The tool axis of a robot is driven by a toothed belt in the wrist. This is the driven pulley.

- Belt: HTD 5M, 9 mm wide, from a 25-tooth motor pulley that guides it sideways. The ratio is 1.16.
- Shaft: 14 mm in diameter, with a 5 mm parallel key, 14 mm long, and an M5 thread in its end.
- Datum: the outer face of the 17 × 35 mm bearing on that shaft. The shaft steps down from 17 to 14 mm level with it, and ends 19 mm from it; the belt's middle runs at 13.75 mm.
- A circlip beside the bearing leaves a 31 mm opening. The pulley must press on the bearing's inner ring only, which is 22.8 mm across.
- A loose disc under the end screw clamps the pulley.
- Peak torque 2.2 N m, both ways, at up to 5,000 rpm. Low inertia helps.
- 300 pieces yearly.

25 × 1.16 gives 29 teeth, and so an outside diameter of 45.01 mm. Low inertia points to aluminium: 6061-T6, turned, with the grooves milled. The motor pulley guides the belt, so this one has no rims. Its toothed face is 11.5 mm wide, which gives the 9 mm belt 1.25 mm on each side.

A 22 mm hub, 8 mm long, brings the teeth out to the belt's line. It passes through the circlip with room to spare and touches no part of the bearing but its inner ring.

The pulley is 19.5 mm long, 0.5 mm more than the shaft's end. The disc therefore bears on the pulley and not on the shaft's end, and the screw clamps the pulley. A bearing may be up to 0.12 mm narrower than its nominal width, and the hub then stops on the shaft's step instead. That does no harm, as the bearing is pressed on the shaft and does not need this clamp. The key takes 2.2/0.007 = 314 N at peak. The key's straight part bears on about 9 × 2 = 18 mm² of the keyway's side, so that is 17 MPa, which is low for aluminium.

The part in CadQuery (millimetres):

```python
"""J6 pulley, for the tool axis. The bearing's outer face is at z = 6, and the shaft ends at z = 25."""

import math
import cadquery as cq

LEAD = 0.5  # lead-in chamfer
MOTOR_SHAFT = 14
MOTOR_SHOULDER = 6
MOTOR_KEY = 5
BELT_PITCH = 5
PITCH_LINE = 0.57
J6_TEETH = 29
PULLEY_HUB_D = 22
PULLEY_HUB = 6
PULLEY_RIM = 2
PULLEY_FACE = 11.5
GROOVE_R, GROOVE_DEEP, GROOVE_FLARE, GROOVE_TIP = 1.6, 2.2, 6, 0.48  # bottom radius, depth, angle of a flank, tip radius


def polar(radius, angle):
    return cq.Vector(radius * math.cos(math.radians(angle)), radius * math.sin(math.radians(angle)))


def pulley_d(teeth):
    return round(teeth * BELT_PITCH / math.pi - 2 * PITCH_LINE, 2)


PULLEY_END = MOTOR_SHOULDER + PULLEY_HUB + PULLEY_RIM + PULLEY_FACE
KEY_DEPTHS = {3: (1.8, 1.4), 5: (3, 2.3), 6: (3.5, 2.8)}  # in the shaft, in the hub


def turned_blank():
    hub, rim, bore = PULLEY_HUB_D / 2, pulley_d(J6_TEETH) / 2, MOTOR_SHAFT / 2
    z0, z1, z2 = MOTOR_SHOULDER, PULLEY_END - PULLEY_FACE, PULLEY_END
    return (
        cq.Workplane("XZ")
        .polyline([
            (hub - LEAD, z0),
            (hub, z0 + LEAD),
            (hub, z1),
            (rim - LEAD, z1),
            (rim, z1 + LEAD),
            (rim, z2 - LEAD),
            (rim - LEAD, z2),
            (bore + LEAD, z2),
            (bore, z2 - LEAD),
            (bore, z0 + LEAD),
            (bore + LEAD, z0),
        ])
        .close()
        .revolve(360, (0, 0, 0), (0, 1, 0))
    )


def hub_keyway(bore, key, z0, z1):
    top = bore / 2 + KEY_DEPTHS[key][1]
    return cq.Workplane("XY", origin=(0, 0, z0)).box(top, key, z1 - z0, centered=(False, True, False))


def groove_centres(teeth):
    """An HTD groove on +x: the centres of its bottom and of the round on its upper tip."""
    outside = pulley_d(teeth) / 2
    bottom, along, across = cq.Vector(outside - GROOVE_DEEP + GROOVE_R, 0), polar(1, GROOVE_FLARE), polar(1, 90 + GROOVE_FLARE)
    start = bottom + across * (GROOVE_R + GROOVE_TIP)
    flank = math.sqrt((outside - GROOVE_TIP + 0.02) ** 2 - start.dot(across) ** 2) - start.dot(along)
    return bottom, start + along * flank


def belt_grooves(teeth, deep):
    bottom, tip = groove_centres(teeth)
    foot = bottom + polar(GROOVE_R, 90 + GROOVE_FLARE)
    top, middle, crest = [tip + polar(GROOVE_TIP, GROOVE_FLARE - angle) for angle in (90, 45, 0)]
    groove = (
        cq.Workplane("XY", origin=(0, 0, PULLEY_END))
        .moveTo(foot.x, foot.y)
        .lineTo(top.x, top.y)
        .threePointArc((middle.x, middle.y), (crest.x, crest.y))
        .lineTo(crest.x + 1, crest.y)
        .lineTo(crest.x + 1, -crest.y)
        .lineTo(crest.x, -crest.y)
        .threePointArc((middle.x, -middle.y), (top.x, -top.y))
        .lineTo(foot.x, -foot.y)
        .threePointArc((bottom.x - GROOVE_R, 0), (foot.x, foot.y))
        .close()
        .extrude(-deep)
        .val()
    )
    return cq.Workplane("XY").polarArray(0, 0, 360, teeth).eachpoint(lambda loc: groove.moved(loc))


def make_j6_pulley():
    return (
        turned_blank()
        .cut(belt_grooves(J6_TEETH, PULLEY_FACE + LEAD))
        .cut(hub_keyway(MOTOR_SHAFT, MOTOR_KEY, MOTOR_SHOULDER, PULLEY_END))
    )


result = make_j6_pulley()
```
